Users screw syringe and tubes into this pump valve's body. In mm from its axis and the pump's plate; angles anticlockwise from the right, seen from the front.

- Ports, 15.5 off the plate: 1/4-28 UNF for 1.6 tube at 33°/147°, M10×1 at 270°; flat floors 7.5 deep.
- Plate: M4 at x ±20, y -3, undone from the front.
- Stator, 12 across: face 9.3 off the plate, holes at radius 3 at the port angles, each on a PTFE ring 2.6×0.8, squeezed to 0.7. Two 2 mm pins hold it: radius 4, 90°/330°.
- Retainer, behind: M22×1, nose 20.6 across, ends at 6, pushed out with 85 N.
- Vent tube, 3 across, for seepage: 217°, 13.5 off the plate.
- Front disc: 26.6 across, 1.2 thick, with a flat 11.3 above the axis; peg 12.

Tight at 6 bar; water, 70% ethanol, dilute bleach. The syringe pushes up with 150 N. 1,000 a year.

The liquid touches this part, so it is PEEK, which stands all three liquids. At 1,000 a year I mill and drill it.

A barrel 31 mm across puts the port floors 8 mm from the axis, which keeps the three threads apart. From each floor a bore runs inward and meets a 1.6 mm passage to the stator. In the tube ports this bore is 1.2 mm, so the 1.6 mm tube stops at the floor.

The chamber is 9.5 mm deep, 0.2 mm more than the stator's face needs. The stator therefore rests on its three rings alone. A gutter below the chamber's lowest point leads seepage to the vent tube, which slopes down.

The syringe's 150 N tilts the body about its top edge, 17 mm above the screws: 150 x 15.5 / 17 = 137 N, or 68 N a screw. Two lugs take this, clear of the barrel for a straight key.

CAD program (build123d, mm):

```python
"""Valve body."""

from math import cos, radians, sin
from build123d import *

PITCH = {1.6: 0.35, 3: 0.5, 4: 0.7, 5: 0.8, 6.35: 0.907, 8: 1, 10: 1, 22: 1}
CORE = {1.6: 1.25, 3: 2.5, 4: 3.3, 5: 4.2, 6.35: 5.45, 10: 9, 22: 21}
CLEAR = {1.6: 1.8, 3: 3.4, 4: 4.5}
UP = (0, 0, 1)
DOWN = (0, 0, -1)
UNDER = (Align.CENTER, Align.CENTER, Align.MAX)
SYRINGE_Y = -15.5
VALVE_D = 31
VALVE_L = 26
VALVE_FLAT = 14
VALVE_EDGE = 1
LUGS, LUG_R, LUG_H, WEB_T, LUG_BORE, LUG_SEAT = [(-20, -3), (20, -3)], 7.3, 11, 2.5, 8, 6.8  # lugs with upright sides
LUG_CORNER, LUG_RUN_OUT = 2.6, 1.1  # cutter's radius between lug and barrel, and where the lug's rounding ends
DISC_D, DISC_FLAT, DISC_T, DISC_GAP, DISC_PEG_D, DISC_PEG_L = 27, 11.5, 1.2, 0.4, 12, 3.3
DISC_SEAT_Z = VALVE_L - DISC_T - DISC_PEG_L - 0.5
PORT_RISE = 33
TUBE_PORTS = (PORT_RISE, 180 - PORT_RISE)
SYRINGE_PORT = 270
PORT_DEPTH = 7.5  # to a flat floor; the ports are cut with bottoming taps
TUBE_PORT_D, TUBE_SINK_D, TUBE_STOP_D = 6.35, 7.4, 1.2  # 1/4-28 UNF, with a floor that stops 1/16 inch tube
SYRINGE_PORT_D, SYRINGE_SINK_D, UNDERCUT_W = 10, 12, 2.5
DRAIN_ANGLE = 217
DRAIN_Z = 13.5
DRAIN_BORE = 2.2
DRAIN_R = (10, 27)
DRAIN_FIT = 2.92
CHAMBER_D, CHAMBER_L, CHAMBER_THREAD, STEP_Z = 12.4, 9.5, 22, 6
PASSAGE_D, PASSAGE_R = 1.6, 3
SEEP_D, SEEP_AT = 2.5, (8, 222)  # lies lower than the chamber's bottom
GASKET_SEAT_D = 2.7
GASKET_SEAT = 0.5
PIN_D = 2
PIN_L = 4
PIN_OUT = 1.5
STATOR_PINS = [(4, 90), (4, 330)]
RETAINER_NOSE = 1.8


def at(x, y, z, out=UP):
    """A place on a face whose normal is out."""
    return Plane((x, y, z), z_dir=out).location


def polar(r, angle):
    return r * cos(radians(angle)), r * sin(radians(angle))


def radial(r, angle, z):
    return at(*polar(r, angle), z, (*polar(1, angle), 0))


def hole(d, depth, *places):
    with Locations(*places):
        Cylinder(d / 2, depth, align=UNDER, mode=Mode.SUBTRACT)


def flat_topped(d, flat):
    with BuildSketch() as sketch:
        Circle(d / 2)
        split(bisect_by=Plane.XZ.offset(-flat))
    return sketch.sketch


def wrapped(r, centre, small):
    """The outline round a circle of radius r at the origin and a smaller one at centre."""
    centre = Vector(centre)
    lean = (r - small) / centre.length
    along, across = centre.normalized() * lean, Vector(-centre.Y, centre.X).normalized() * (1 - lean**2) ** 0.5
    with BuildSketch() as sketch:
        with BuildLine():
            Line((along - across) * r, centre + (along - across) * small)
            ThreePointArc(centre + (along - across) * small, centre + centre.normalized() * small, centre + (along + across) * small)
            Line(centre + (along + across) * small, (along + across) * r)
            ThreePointArc((along + across) * r, centre.normalized() * -r, (along - across) * r)
        make_face()
    return sketch.sketch


def lug_outline():
    with BuildSketch() as lugs:
        for x, y in LUGS:
            SlotCenterPoint((x * 0.75, y * 0.75), (x, y), 2 * LUG_R)
        add(flat_topped(VALVE_D, VALVE_FLAT))
        fillet([v for v in lugs.vertices() if abs(Vector(v).length - VALVE_D / 2) < 0.01 and v.Y < VALVE_FLAT - 1], LUG_CORNER)
    return lugs.sketch


def web_outline():
    with BuildSketch() as web:
        for x, y in LUGS:
            centre = Vector(x, y)
            lean = (VALVE_D / 2 - LUG_R) / centre.length
            along, across = centre.normalized() * lean, Vector(-y, x).normalized() * (1 - lean**2) ** 0.5
            with BuildLine():
                Polyline((along - across) * VALVE_D / 2, centre + (along - across) * LUG_R, centre + (along + across) * LUG_R, (along + across) * VALVE_D / 2, close=True)
            make_face()
        add(lug_outline())
        split(bisect_by=Plane.XZ.offset(-VALVE_FLAT))
    return web.sketch


def disc_outline(out=0):
    with BuildSketch() as disc:
        add(flat_topped(DISC_D + 2 * out, DISC_FLAT + out))
        fillet(disc.vertices().group_by(Axis.Y)[-1], 1.1 + out / 2)
    return disc.sketch


PORTS = [(angle, TUBE_PORT_D, TUBE_SINK_D, TUBE_STOP_D) for angle in TUBE_PORTS] + [(SYRINGE_PORT, SYRINGE_PORT_D, SYRINGE_SINK_D, PASSAGE_D)]
PORT_Z = -SYRINGE_Y

r = VALVE_D / 2
with BuildPart() as lugs:
    extrude(lug_outline(), LUG_H)
    fillet(lugs.faces().sort_by(Axis.Z)[-1].edges(), VALVE_EDGE)
    hole(2 * (r + LUG_RUN_OUT), LUG_H, (0, 0, LUG_H))
with BuildPart() as body:
    extrude(flat_topped(VALVE_D, VALVE_FLAT), VALVE_L)
    fillet(body.faces().sort_by(Axis.Z)[-1].edges(), VALVE_EDGE)
    with BuildSketch():
        add(lug_outline())
        Circle(r + LUG_RUN_OUT, mode=Mode.INTERSECT)
    extrude(amount=LUG_H)
    add(lugs)
    extrude(web_outline(), WEB_T)
    extrude(Pos(0, 0, VALVE_L) * disc_outline(DISC_GAP / 2), -DISC_T, mode=Mode.SUBTRACT)
    hole(DISC_PEG_D, VALVE_L - DISC_SEAT_Z, (0, 0, VALVE_L))
    hole(LUG_BORE, LUG_H - LUG_SEAT, *[(x, y, LUG_H) for x, y in LUGS])
    hole(CLEAR[4], LUG_H, *[(x, y, LUG_H) for x, y in LUGS])
    hole(CHAMBER_THREAD, STEP_Z - RETAINER_NOSE + 0.2, at(0, 0, 0, DOWN))
    hole(CORE[CHAMBER_THREAD], STEP_Z, at(0, 0, 0, DOWN))
    extrude(wrapped(CHAMBER_D / 2, polar(*SEEP_AT), SEEP_D / 2), CHAMBER_L, mode=Mode.SUBTRACT)  # chamber, with a gutter to the vent
    hole(PIN_D - 0.05, CHAMBER_L + PIN_L - PIN_OUT + 0.3, *[at(*polar(*pin), 0, DOWN) for pin in STATOR_PINS])
    for angle, d, sink, bore in PORTS:
        mouth = radial(r, angle, PORT_Z)
        with Locations(mouth):
            Cone(0, sink / 2, sink / 2, align=UNDER, mode=Mode.SUBTRACT)
        hole(d, PORT_DEPTH - 1.5 * PITCH[d], mouth)
        hole(CORE[d], PORT_DEPTH, mouth)
        hole(bore, r - PASSAGE_R + 0.5, mouth)
        hole(PASSAGE_D, PORT_Z + 0.5, at(*polar(PASSAGE_R, angle), 0, DOWN))
        hole(GASKET_SEAT_D, CHAMBER_L + GASKET_SEAT, at(*polar(PASSAGE_R, angle), 0, DOWN))
    hole(SYRINGE_PORT_D + 0.2, UNDERCUT_W, radial(r - PORT_DEPTH + UNDERCUT_W, SYRINGE_PORT, PORT_Z))
    hole(DRAIN_FIT, r - DRAIN_R[0] + 0.3, radial(r, DRAIN_ANGLE, DRAIN_Z))
    hole(DRAIN_BORE, r - SEEP_AT[0] + 0.5, radial(r, DRAIN_ANGLE, DRAIN_Z))
    hole(SEEP_D, DRAIN_Z + 1, at(*polar(*SEEP_AT), 0, DOWN))

result = body.part
```
